Upper body of a floor robot, 60,000 a year; it gets knocked. Datum: centre, floor, front −y. Outline 352 square, flanks R500, corners R105; height z=28 to 102.7.

Chassis posts, tops z=84, bring 2.9 screws from below at (±126,−113), (±151,78), (±100,146). The bumper, whose ends stand at y=−74, reaches 16.5 inside the outline and moves back 4.

On top: a lid with magnet pegs 11.2 × 3 at (±118,−70), (±118,15), which may shift under 0.5; bin lid x=−73.6 to 47.6, y=−43.6 to 33.6; waste box x=34 to 87, y=73 to 147; switch cut-out 19.2 × 13 at (0,−80); keys 46 × 13 at (0,−122).

Hung beneath: the keys' bar, welded on at (±6,−144.5) through two 2.6 holes; key board, z=91, screws (±32,−122); computer, z=92.5, screws (21,−78), (83,−78).

Through the rear (x,z): dust spigot into a 34 funnel (−46,73); water nozzle (5,66); 8 mm receiver (38,84); contacts 14 wide at x=±25, up to z=44; the fan's air, released inside.

Knocks and many openings call for a tough, stiff shell, so I mould PC-ABS 2.5 thick with ribs under the deck. Everything opens upward or downward except the rear ports, which share one slide. The sprue's scar lies under the lid.

In front the side wall is cut away and the deck stops 21.5 inside the outline. With the bumper pushed in 4, 1 mm remains before the deck. At the side walls the bumper's ends come to y=−70, and the walls' front edges lean forward by 0.8 from the skirt to the top. Started at y=−69, the cut would leave only 0.2 at the top, less than two mouldings of this size may vary. So it starts at y=−68.2 at the skirt and reaches −69 at the top, where 1 mm remains too.

The lid's pegs stand 251 apart on the diagonal, and two mouldings never shrink quite alike. Cups of 12.1 round pegs of 11.2 give 0.45 a side, which absorbs 0.9 of difference over the diagonal yet keeps the lid's shift under 0.5. Each cup is 6 deep for two magnets.

Bosses run down to the posts, the key board and the computer. The bin opening has 0.7 all round its lid; the waste box has scallops for two fingers. A recess at the rear lets a fingertip under the lid. Six slots release the fan's air.

The part in build123d (millimetres):

```python
"""Top shell."""

import functools
import math
from build123d import *

DRAFT = 0.6  # upright walls lean by this much
WALL, THIN = 2.5, 2.0
BOSS_D = 6.2
PILOT_D = 2.3
MAGNET_H = 3
HALF = 176
FLANK_R = 500
CORNER_R = 105
SKIRT = 28
SHOULDER = 96
DECK = 102.7
CEILING = DECK - WALL
SEAM_Y = -69
LID_INSET = 16
BUTTON_Y, BUTTON_L, BUTTON_W, BUTTON_BOARD_Z = -122, 46, 13, 91
BUTTON_BOSSES = [(-32, BUTTON_Y), (32, BUTTON_Y)]
KEY_PEGS = [(-6, -22.5), (6, -22.5)]
LID_MAGNETS = [(x, y) for x in (-118, 118) for y in (-70, 15)]
CUP_D = 12.1
CUP_WALL = 1.9
POSTS, POST_TOP = [(s * x, y) for x, y in ((126, -113), (151, 78), (100, 146)) for s in (-1, 1)], 84
BUMP = 4
SWITCH_AT, SWITCH_Z, COMPUTER_AT, COMPUTER_Z, COMPUTER_EAR = (0, -80), 95.5, (52, -78), 92.5, 31  # under the top lid
CONTACT_X = 25
CONTACT_Z = 30
BIN_X = (-71, 45)
BIN_Y = (-41, 31)
DUCT_X = -46
DUCT_Z = 73
DUCT_MOUTH = 34
WASTE_X = (34, 87)
WASTE_Y = (73, 147)
PORT_X = 5
PORT_Z = 66
EYE_AT = (38, 84)
ADD, CUT, KEEP, ASIDE = Mode.ADD, Mode.SUBTRACT, Mode.INTERSECT, Mode.PRIVATE
BOTTOM = (Align.CENTER, Align.CENTER, Align.MIN)
PLANES = {"x": Plane.YZ, "y": Plane.ZX, "z": Plane.XY}


def about(centre, half):
    return centre - half, centre + half


def grown(span, by):
    return span[0] - by, span[1] + by


def lean(height, draft=DRAFT):
    """What a drafted wall loses over that height."""
    return abs(height) * math.tan(math.radians(draft))


def outline(u, v, r, level=0, inset=0, plane=Plane.XY):
    """A rectangle over the spans u and v; r is one corner radius, or four, anticlockwise from the lowest u and v."""
    width, depth = u[1] - u[0] - 2 * inset, v[1] - v[0] - 2 * inset
    with BuildSketch(plane.offset(level)) as sketch:
        with Locations((sum(u) / 2, sum(v) / 2)):
            if isinstance(r, tuple) or not r:
                Rectangle(width, depth)
            else:
                RectangleRounded(width, depth, max(r - inset, 0.1))
        for corner, radius in zip(((u[0], v[0]), (u[1], v[0]), (u[1], v[1]), (u[0], v[1])), r if isinstance(r, tuple) else ()):
            if radius:
                fillet(sketch.vertices().sort_by_distance((*corner, 0))[0], radius - inset)
    return sketch.sketch


def block(x, y, z, r=0, draft=DRAFT, mode=ADD, along="z", copies=((0, 0, 0),)):
    """A pad or pocket. Along its axis it runs from the first value to the second, and narrows that way by the draft."""
    u, v, (start, end) = {"x": (y, z, x), "y": (z, x, y), "z": (x, y, z)}[along]
    ends = [outline(sorted(u), sorted(v), r, level, inset, PLANES[along]) for level, inset in ((start, 0), (end, lean(end - start, draft)))]
    solid = loft(ends, ruled=True, mode=ASIDE)
    return add([solid.moved(Location(shift)) for shift in copies], mode=mode)


def box(x, y, z, r=0, **more):
    """A block without draft."""
    return block(x, y, z, r, draft=0, **more)


def pins(places, d, span, draft=DRAFT, mode=ADD, along="z"):
    """Round posts or holes, d across at the first value of span and narrowing toward the second. Places leave out the axis's own coordinate."""
    radii = [d / 2, d / 2 - lean(span[1] - span[0], draft)][:: 1 if span[1] > span[0] else -1]
    with Locations(*[PLANES[along].location * Pos(*(place[::-1] if along == "y" else place), min(span)) for place in places]):
        height = abs(span[1] - span[0])
        return Cone(*radii, height, align=BOTTOM, mode=mode) if draft else Cylinder(d / 2, height, align=BOTTOM, mode=mode)


def rods(places, d, span, **more):
    """Pins without draft."""
    return pins(places, d, span, draft=0, **more)


def pilots(places, span):
    """Cored holes for the screws, from the mouth inward; they have the pilot's size in the middle of the grip."""
    pins(places, PILOT_D + 0.1, span, mode=CUT)


def bosses(places, root, tip):
    """Screw bosses from root to tip, cored down to the wall."""
    pins(places, BOSS_D + lean(tip - root), (root, tip))
    pilots(places, (tip, root + math.copysign(0.6, root - tip)))


def plan(inset, z=0, shift=0):
    """The robot's outline: four bowed flanks and four corner arcs."""
    back, reach = FLANK_R - HALF, FLANK_R - CORNER_R
    corner = (math.sqrt(2 * reach**2 - back**2) - back) / 2
    sweep = math.degrees(math.asin(corner / reach))
    with BuildSketch(Plane((0, shift, z))) as sketch:
        with BuildLine():
            for turn in (0, 90, 180, 270):
                CenterArc(Vector(-back, 0).rotate(Axis.Z, turn), FLANK_R - inset, turn - sweep, 2 * sweep)
                CenterArc(Vector(corner, corner).rotate(Axis.Z, turn), CORNER_R - inset, turn + sweep, 90 - 2 * sweep)
        make_face()
    return sketch.sketch


@functools.cache
def skin(*rows, shift=0):
    """The robot's body through rows of (inset, z)."""
    with BuildPart() as body:
        loft([plan(inset, z, shift) for inset, z in rows], ruled=True)
    return body.part


COMPUTER_SCREWS = [(x, COMPUTER_AT[1]) for x in about(COMPUTER_AT[0], COMPUTER_EAR)]


def shell_skin(wall=0):
    return skin((wall, SKIRT), (wall + lean(SHOULDER - SKIRT), SHOULDER - 0.6 * wall), (12 + 0.24 * wall, DECK - 0.9 - wall), (LID_INSET, DECK - wall))


def shell_ports(reach=HALF + 2):
    """What pierces the top shell's rear: emptying port, refill port, docking receiver and exhaust slots."""
    with BuildPart() as part:
        pins([(DUCT_X, DUCT_Z)], DUCT_MOUTH + 1 + 2 * lean(reach - HALF), (reach, 166), along="y")
        pins([(PORT_X, PORT_Z)], 16 + 2 * lean(reach - HALF), (reach, 166), along="y")
        rods([EYE_AT], 8, (170, reach), along="y")
        block(about(0, 1.7 + lean(reach - HALF)), (reach, 154), grown((56, 84), lean(reach - HALF)), 1, along="y", copies=[(77 + 6 * k, 0, 0) for k in range(6)])
    return part.part


with BuildPart() as front:
    block(about(0, 200), (-200, SEAM_Y + lean(DECK - SKIRT)), (SKIRT, DECK))  # leans forward to the seam at the top, 1 behind the pushed-in bumper
    add(skin((LID_INSET + BUMP + 1.5, SKIRT), (LID_INSET + BUMP + 1.5, DECK)), mode=CUT)
with BuildPart() as recess:  # for a fingertip under the lid's tab
    block(about(0, 22 + WALL), (152 - WALL, 190), (DECK, DECK - 9.5 - WALL), 6 + WALL)
    add(shell_skin(1), mode=KEEP)
with BuildPart() as part:
    add(shell_skin())
    add(shell_skin(WALL), mode=CUT)
    add(recess.part)
    block(about(0, 22), (152, 190), (DECK, DECK - 9.5), 6, mode=CUT)
    add(front.part, mode=CUT)
    add(shell_ports(), mode=CUT)
    block(about(0, 8), (165, 180), (SKIRT, CONTACT_Z + 15), mode=CUT, copies=[(side * CONTACT_X, 0, 0) for side in (1, -1)])
    # stiffening ribs, magnet cups and bosses under the deck
    block(about(0, 122), about(-108, 0.8), (CEILING, CEILING - 6))
    block(about(0, 0.8), (-108, 120), (CEILING, CEILING - 6), copies=[(-135, 0, 0), (135, 0, 0)])
    pins(LID_MAGNETS, CUP_D + 2 * CUP_WALL, (CEILING, DECK - 2 * MAGNET_H - THIN))
    pins(LID_MAGNETS, CUP_D, (DECK, DECK - 2 * MAGNET_H), mode=CUT)
    bosses(POSTS, CEILING, POST_TOP)
    bosses(BUTTON_BOSSES, CEILING, BUTTON_BOARD_Z)
    pins([(x, BUTTON_Y + y) for x, y in KEY_PEGS], 2.5, (CEILING, CEILING - 2.5))
    bosses(COMPUTER_SCREWS, CEILING, COMPUTER_Z)
    # under the lid: the main switch's pocket, and the openings for bin and waste box, the latter with two finger scallops
    block(about(SWITCH_AT[0], 15), about(SWITCH_AT[1], 11), (CEILING, SWITCH_Z - THIN), 4)
    block(about(SWITCH_AT[0], 13), about(SWITCH_AT[1], 9), (DECK, SWITCH_Z), 2, mode=CUT)
    box(about(SWITCH_AT[0], 9.6), about(SWITCH_AT[1], 6.5), (SWITCH_Z - THIN, SWITCH_Z), mode=CUT)
    box(grown(BIN_X, 3.3), grown(BIN_Y, 3.3), (CEILING, DECK), 9.3, mode=CUT)
    box(grown(WASTE_X, 1.5), grown(WASTE_Y, 1.5), (CEILING, DECK), 7.5, mode=CUT)
    box(grown(WASTE_X, 15), about(sum(WASTE_Y) / 2, 12), (CEILING, DECK), 10, mode=CUT)
    box(about(0, BUTTON_L / 2 + 0.5), about(BUTTON_Y, BUTTON_W / 2 + 0.5), (CEILING, DECK), 6.9, mode=CUT)

result = part.part
```
